A small gear pump for 39 bar pilot oil takes its drive from the end of a main pump's shaft at 1,800 rpm. This is its driving gear; 1,500 are needed a year. Datum: the wall on the shaft's side of the gear room, x away from the shaft, in mm.

- Room: 20 wide, 36.6 bore.
- Idler: 12 teeth, module 2.5, 20°, profile shift 0.35, 36.5 over the tips, 31.5 between centres.
- Plain iron bearings of 20 bore on both sides: open from x -19 to 0, blind from x 20 to 38. Each carries 1.4 kN.
- The shaft ends at x -20.5. Its end has a slot 8 wide and 26 long, with its floor at x -31.
- Torque 6.2 Nm. The shaft's end may run slightly out of line.

Gear, journals and drive are one piece, so nothing can work loose. I turn it from 16MnCr5 bar, hob the teeth, case-harden it, and grind journals, sides and tips, which seal by close fit. No wheel can grind a sharp corner between a journal and the gear's side: the radius left there would ride on the bearing's edge, with only 0.02 mm clear round the journal and 0.03 mm at the side. So each journal has a groove 1.5 mm wide and 0.3 mm deep right beside the gear, for the wheel to run out in. At least 14 mm of each journal is left to bear.

Twelve teeth of this module would be undercut without a profile shift of at least 0.30. I use 0.35, which also suits the 31.5 mm centres. The tips, 36.5 mm across, clear the room by 0.05 mm, and each side by 0.03 mm.

The inner journal runs on past its bearing and ends in a tang with two milled flats, 7.8 mm thick. It reaches 9.5 mm into the shaft's slot and stops 1 mm short of the floor. Its 0.2 mm of play lets the shaft run up to 0.1 mm out without jamming the tang. One edge may then take the whole torque, with 0.67 kN, and that puts up to 1 kN more on the bearing beside it.

A 5 mm hole right through drains the blind bearing. Without it, leaked oil would build up there and push the gear against the wall.

CAD program (build123d, mm):

```python
"""Drive gear. It is drawn along z: the brief's x is z - 320, so the datum wall lies at z = 320."""

from math import acos, cos, degrees, pi, radians, sin, tan
from build123d import *


class Teeth:
    def __init__(self, count, tip_d, shift):
        self.count, self.tip_d, self.shift = count, tip_d, shift


class Turned:
    def __init__(self, outside, inside=(), grooves=()):
        self.outside, self.inside, self.grooves = outside, inside, grooves


class Gland:
    """An O-ring's groove in a face."""
    def __init__(self, places, way, ring):
        self.places, self.way, self.ring = places, way, ring


class Pocket:
    def __init__(self, side, floor, corners, tool, island=0, floor_r=0):
        self.side, self.floor, self.corners = side, floor, corners
        self.tool, self.island, self.floor_r = tool, island, floor_r


class Facing:
    def __init__(self, side, floor):
        self.side, self.floor = side, floor


class Spigot:
    """A face round a spigot on the shaft's axis."""
    def __init__(self, side, floor, d):
        self.side, self.floor, self.d = side, floor, d


class Kidneys:
    """Slots along a circle of radius PITCH_R."""
    def __init__(self, side, floor, arcs, width, tool, floor_r=0):
        self.side, self.floor, self.arcs = side, floor, arcs
        self.width, self.tool, self.floor_r = width, tool, floor_r


BARREL_D = 204
LEAD_IN = 1.2
LEAD_ANGLE = 30
POINT, GUN_POINT = 0.5 / tan(radians(70)), 0.3  # length of a 140 degree drill's point and of a gun drill's, in diameters
MODULE = 2.5
PRESSURE_ANGLE = 20
BACKLASH = 0.1
BEARING_X = 265
BEARING_WIDTH = 27
CLIP_X = BEARING_X + BEARING_WIDTH
COLLAR_X = CLIP_X + 7  # 0.5 short of the end of the main pump's shaft
PITCH_R = 52
WAY_D = 5
PILOT_X = 320
GEAR = Teeth(12, 36.5, 0.35)
GEAR_WIDTH = 20
GEAR_JOURNAL_D = 20
TANG = 8
SQUEEZED, GROOVE_WIDTH = 0.78, 1.35
UP = (0, 0, 1)
OUT = (1, 0, 0)
STANDING = (Align.CENTER, Align.CENTER, Align.MIN)
SIDES = {"X": Plane.YZ, "Y": Plane.ZX, "Z": Plane.XY}


def mouth_d(d):
    return d + 2 * LEAD_IN * tan(radians(LEAD_ANGLE))


def gland_sizes(ring):
    """Inner and outer diameter and depth of a groove in a face."""
    return ring[0], ring[0] + 2 * GROOVE_WIDTH * ring[1], SQUEEZED * ring[1]


def polar(r, angle):
    return r * cos(radians(angle)), r * sin(radians(angle))


def plain(d, start, end):
    return [(d, start), (d, end)]


def box_corners(u0, v0, u1, v1, r=0):
    return [(u0, v0, r), (u1, v0, r), (u1, v1, r), (u0, v1, r)]


def facing(at, way):
    """A place with its z along way."""
    return Plane(origin=at, z_dir=way, x_dir=(-way[1] / way[0], 1, 0) if way[0] else OUT).location


def outline(corners):
    """Sketches a polygon with rounded corners."""
    with BuildSketch() as sketch:
        with BuildLine():
            Polyline([c[:2] for c in corners], close=True)
        make_face()
        for u, v, *radius in corners:
            if any(radius):
                fillet(sketch.vertices().sort_by_distance((u, v, 0))[0], radius[0])
    add(sketch.sketch)


def turn(shape):
    """Revolves a turned outline about z, less its grooves."""
    ends = [(0, shape.outside[0][1]), (0, shape.outside[-1][1])]
    runs = [[(d / 2, *rest) for d, *rest in run] for run in (shape.outside, shape.inside or ends)]
    with BuildSketch(Plane.XZ) as section:
        with BuildLine():
            for run in runs:
                for a, b in zip(run, run[1:]):
                    if len(b) == 3:
                        RadiusArc(a[:2], b[:2], -b[2])
                    else:
                        Line(a[:2], b)
            for end in (0, -1):
                Line(runs[0][end][:2], runs[1][end][:2])
        make_face()
        for d, start, end in shape.grooves:
            with Locations((d / 2, start)):
                Rectangle(d, end - start, align=Align.MIN, mode=Mode.SUBTRACT)
    revolve(section.sketch, Axis.Z)


def sketch_floor(cut):
    if isinstance(cut, Kidneys):
        for first, last in cut.arcs:
            with BuildLine(mode=Mode.PRIVATE) as path:
                CenterArc((0, 0), PITCH_R, first, last - first)
            SlotArc(path.wire(), cut.width)
    elif isinstance(cut, Spigot):
        Circle(BARREL_D)
        Circle(cut.d / 2, mode=Mode.SUBTRACT)
    else:
        outline(cut.corners)
        if cut.island:
            Circle(cut.island / 2, mode=Mode.SUBTRACT)


def recess(cut):
    """What is cut away above a floor."""
    plane = SIDES[cut.side[1]].offset(cut.floor)
    with BuildPart() as room:
        with BuildSketch(plane) as floor:
            sketch_floor(cut)
        extrude(floor.sketch, 200 if "+" in cut.side else -200)
        if not isinstance(cut, Spigot) and cut.floor_r:
            fillet(room.faces().filter_by(plane).sort_by_distance(plane.origin)[0].edges(), cut.floor_r)
    return room.part


def machine(features):
    """Cuts a table of faces, pockets, glands and holes."""
    for cut in features.values():
        if isinstance(cut, Facing):
            split(bisect_by=SIDES[cut.side[1]].offset(cut.floor), keep=Keep.BOTTOM if "+" in cut.side else Keep.TOP)
        elif isinstance(cut, (Pocket, Spigot, Kidneys)):
            add(recess(cut), mode=Mode.SUBTRACT)
        elif isinstance(cut, Gland):
            inner, outer, depth = gland_sizes(cut.ring)
            with BuildSketch(*[facing(at, cut.way) for at in cut.places]) as mouth:
                Circle(outer / 2)
                Circle(inner / 2, mode=Mode.SUBTRACT)
            extrude(mouth.sketch, depth, mode=Mode.SUBTRACT)
        else:
            with Locations(*[facing(at, cut.way) for at in cut.places]):
                Cylinder(cut.d / 2, cut.depth, align=STANDING, mode=Mode.SUBTRACT)
                if cut.kind in ("drill", "gun", "tap"):
                    add(drill_shape(core_d(cut), core_depth(cut), GUN_POINT if cut.kind == "gun" else POINT), mode=Mode.SUBTRACT)
                elif cut.kind == "lead":
                    Cone(mouth_d(cut.d) / 2, cut.d / 2, cut.depth, align=STANDING, mode=Mode.SUBTRACT)


def drill_shape(d, depth, point):
    return Solid.make_cylinder(d / 2, depth) + Solid.make_cone(d / 2, 0, point * d, Plane.XY.offset(depth))


def core_d(hole):
    return round(hole.d - hole.pitch, 1)


def core_depth(hole):
    return hole.depth + 2 * hole.pitch


def flank(teeth, play=0):
    """One involute flank from root to tip, as (radius, degrees from the tooth's middle); play widens it for a hub."""
    pitch_r, angle = MODULE * teeth.count / 2, radians(PRESSURE_ANGLE)
    base_r, root_r = pitch_r * cos(angle), pitch_r + MODULE * (teeth.shift - 1.25)
    thick = MODULE * (pi / 2 + 2 * teeth.shift * tan(angle)) - BACKLASH + play

    def half_angle(r):
        roll = acos(min(base_r / r, 1))
        return degrees(thick / 2 / pitch_r + tan(angle) - angle - tan(roll) + roll)

    foot_r, tip_r = root_r + 0.25 * MODULE, teeth.tip_d / 2 + 2 * play
    involute = [(r, half_angle(r)) for r in (foot_r + (tip_r - foot_r) * k / 4 for k in range(5))]
    return involute if play else [(root_r, half_angle(foot_r) + degrees(0.2 * MODULE / root_r)), *involute]


def hob(teeth, start, end):
    """Cuts the gaps between the teeth."""
    step = 360 / teeth.count
    left = [polar(r, a) for r, a in flank(teeth)]
    right = [polar(r, step - a) for r, a in flank(teeth)]
    with BuildSketch() as gap:
        with BuildLine():
            Polyline(left[1], left[0], right[0], right[1])
            ThreePointArc(left[1::2])
            ThreePointArc(right[1::2])
            Polyline(left[-1], polar(teeth.tip_d / 2 + MODULE, step / 2), right[-1])
        make_face()
    with BuildSketch(Plane.XY.offset(start)) as gaps:
        with PolarLocations(0, teeth.count):
            add(gap.sketch)
    extrude(gaps.sketch, end - start, dir=UP, mode=Mode.SUBTRACT)


TANG_SLOT = Pocket("+Z", COLLAR_X - 10, box_corners(-13, -TANG / 2, 13, TANG / 2, 3.5), 6)
GEAR_END = PILOT_X + GEAR_WIDTH


def gear_blank(start, stock=0):
    """A gear on its journals, with stock on its sides; the hole drains the blind journal, and the grooves let a grinding wheel run out."""
    journal, end, left, right = GEAR_JOURNAL_D - 0.04, GEAR_END + 16, PILOT_X + 0.03 - stock, GEAR_END - 0.03 + stock
    return Turned([(journal - 1, start), *plain(journal, start + 0.5, left), *plain(GEAR.tip_d, left, right),
                   *plain(journal, right, end - 0.5), (journal - 1, end)], plain(WAY_D, start, end),
                  [(journal - 0.6, left - 1.5, left), (journal - 0.6, right, right + 1.5)])


TANG_X = TANG_SLOT.floor + 1
DRIVE_GEAR = gear_blank(TANG_X)
TANG_FLATS = {f"flat {k}": Pocket("-Z", COLLAR_X + 1.5, box_corners(-12, y, 12, y + 10), 10)
              for k, y in enumerate((TANG / 2 - 0.1, 0.1 - TANG / 2 - 10))}
blank = DRIVE_GEAR
features = TANG_FLATS

with BuildPart() as gear:
    turn(blank)
    hob(GEAR, PILOT_X, GEAR_END)
    machine(features)

result = gear.part
```
